We need the piece that closes the top of a pallet truck's chassis and takes the lifting eyes. One per truck, 400 a year.

Datum: truck centre line, front face of the mast, and the level on which the piece rests.

- Bulkhead below: 0 to 10 mm ahead, 318 mm to each side.
- Mast uprights pass up through this level: 0 to 130 mm behind, outer faces 330 mm from centre.
- Rear plates below: 67 to 73 mm behind, from 330 to 396 mm out.
- A sheet column 140 mm wide passes in front, its back 20 mm ahead.
- Side covers: inner faces 397 mm out.
- A foam seal needs a level strip 52 to 62 mm ahead, from 80 to 367 mm out.
- The piece is welded to the bulkhead and the rear plates, which carry the truck when it hangs.

The truck, 750 kg, hangs from two M16 eye bolts to DIN 580. Its centre of mass lies 108 mm behind the datum and about 800 mm below. Indoor use.

Everything under this piece ends at one level, so I make it one flat S355 plate, 20 mm thick, laser-cut, then drilled and tapped. That thickness gives an M16 eye 20 mm of thread, 1.25 diameters.

The plate lies ahead of the mast, and an ear on each side passes outside the upright with 1 mm of room. The ears reach 75 mm back, over the rear plates. The eyes sit in them, 58 mm behind the datum and 366 mm out, close to the rear plates that take their pull. Even if an ear had to carry its 3.7 kN alone, 58 mm from its root, a section of 65 x 20 mm would see about 49 MPa.

The eyes are 50 mm ahead of the centre of mass, so the truck hangs a little over 3° out of level, which is acceptable for loading.

A notch 150 mm wide clears the column by 5 mm a side. The front edge lies 62 mm ahead, so the whole seal has a seat.

The model, in FreeCAD:

```python
"""Top deck.

x points forward and starts 198 mm behind the mast's front face (MAST_FRONT), y runs to the left from the truck's centre line, z up from the level on which the deck rests.
"""

import FreeCAD as App
import Part
from FreeCAD import Vector

SIDES = (1, -1)
MAST_X = 68
MAST_DEPTH = 130
MAST_Y = 330
MAST_FRONT = MAST_X + MAST_DEPTH
TIE_T = 20
DECK_T = 20
DECK_FRONT = 260
REAR_X = 125
EYE = (140, 366)
HALF_W = 397
TOWER_X = MAST_FRONT + TIE_T
TOWER_HALF = 70


def both_ways(points):
    """Points of one half, followed by their images across the first axis."""
    return [*points, *[(x, -y) for x, y in points[::-1]]]


def make_top_deck():
    points = both_ways([(MAST_FRONT, MAST_Y + 1), (REAR_X - 2, MAST_Y + 1), (REAR_X - 2, HALF_W - 1), (DECK_FRONT, HALF_W - 1), (DECK_FRONT, TOWER_HALF + 5), (TOWER_X - 1, TOWER_HALF + 5)])
    outline = Part.makePolygon([Vector(x, y, 0) for x, y in points + points[:1]])
    deck = Part.Face(outline).extrude(Vector(0, 0, DECK_T))

    # Round the upright edges, except the two sharp corners at the mast's front face
    corners = [e for e in deck.Edges if e.BoundBox.ZLength > DECK_T / 2 and abs(e.CenterOfMass.x - MAST_FRONT) > 1]
    deck = deck.makeFillet(2, corners)

    # DIN 580 lifting eyes
    eyes = [Part.makeCylinder(16 / 2, DECK_T + 2, Vector(EYE[0], s * EYE[1], -1)) for s in SIDES]
    return deck.cut(eyes)


result = make_top_deck()
Part.show(result)
```
